This plate is the upper terminal of a vacuum capacitor. It connects an RF strap to the capacitor's top, and four posts on it link the capacitor to its drive. Positions are from the capacitor's axis.

- Below: a flat copper top, 60 mm in diameter, with four M4 threads on a 48 mm circle, one of them on the strap's side.
- A glued-in guide tube with a 38.5 mm flange ends just under the plate and must be kept in even if the glue fails. A 27 mm cap rises through the middle.
- Above: four posts, 7 mm across flats with M4 threads, on a 46 mm square turned 45° to the lower screws.
- RF strap: two M5 screws, 22 mm apart, their midpoint 35.5 mm from the axis.
- The plate may reach 45 mm from the axis toward the strap and 35 mm toward each of the other three sides; its corners are free.
- Current: 80 A rms at 13.56 MHz. Up to 1.4 kg hangs from the posts.
- Volume: 2,000 a year.

A flat conductor with many holes is quickest to laser-cut from sheet. This one sits in air, so ordinary ETP copper is enough.

The body is 62 mm wide and tapers into a tab, 32 mm wide at its end, 42 mm from the axis. Two 5.5 mm holes take the strap, with 3.75 mm of copper between hole and end. The 32 mm centre hole clears the cap by 2.5 mm and still overlaps the guide tube's flange by 3.25 mm a side.

The post screws come from below, where a raised head would strike the capacitor's top near its rim. Their holes are countersunk on the underside, and those of the terminal screws on the upper side. An M4 countersink is 2.23 mm deep here, so a thickness of 3 mm contains it and leaves 0.77 mm of straight hole.

CAD program (CadQuery, mm):

```python
"""Terminal plate."""

import cadquery as cq

M4_CLEAR = 4.5
M4_SINK = 8.96
PLATE_W, PLATE_T, PLATE_HOLE, PLATE_CORNER, PLATE_PCD = 62, 3, 32, 3, 48
TAB_ROOT, TAB_END, TAB_W = 26, 42, 32
TAB_HOLE, TAB_HOLES_APART, TAB_HOLE_Y = 5.5, 22, 35.5
POST_SQUARE = 46


def plate_outline():
    side = PLATE_W / 2
    half = [(TAB_W / 2, -TAB_END), (side, -TAB_ROOT), (side, side - PLATE_CORNER), (side - PLATE_CORNER, side)]
    return half + [(-x, y) for x, y in reversed(half)]


result = (
    cq.Workplane("XY")
    .polyline(plate_outline())
    .close()
    .pushPoints([(0, 0)])
    .circle(PLATE_HOLE / 2)
    .pushPoints([(-TAB_HOLES_APART / 2, -TAB_HOLE_Y), (TAB_HOLES_APART / 2, -TAB_HOLE_Y)])
    .circle(TAB_HOLE / 2)  # M5 clearance for the RF strap
    .extrude(PLATE_T)
    .faces(">Z")
    .workplane(origin=(0, 0, PLATE_T))
    .polarArray(PLATE_PCD / 2, 0, 360, 4)
    .cskHole(M4_CLEAR, M4_SINK, 90)
    .faces("<Z")
    .workplane(origin=(0, 0, 0))
    .rarray(POST_SQUARE, POST_SQUARE, 2, 2)
    .cskHole(M4_CLEAR, M4_SINK, 90)
)
```
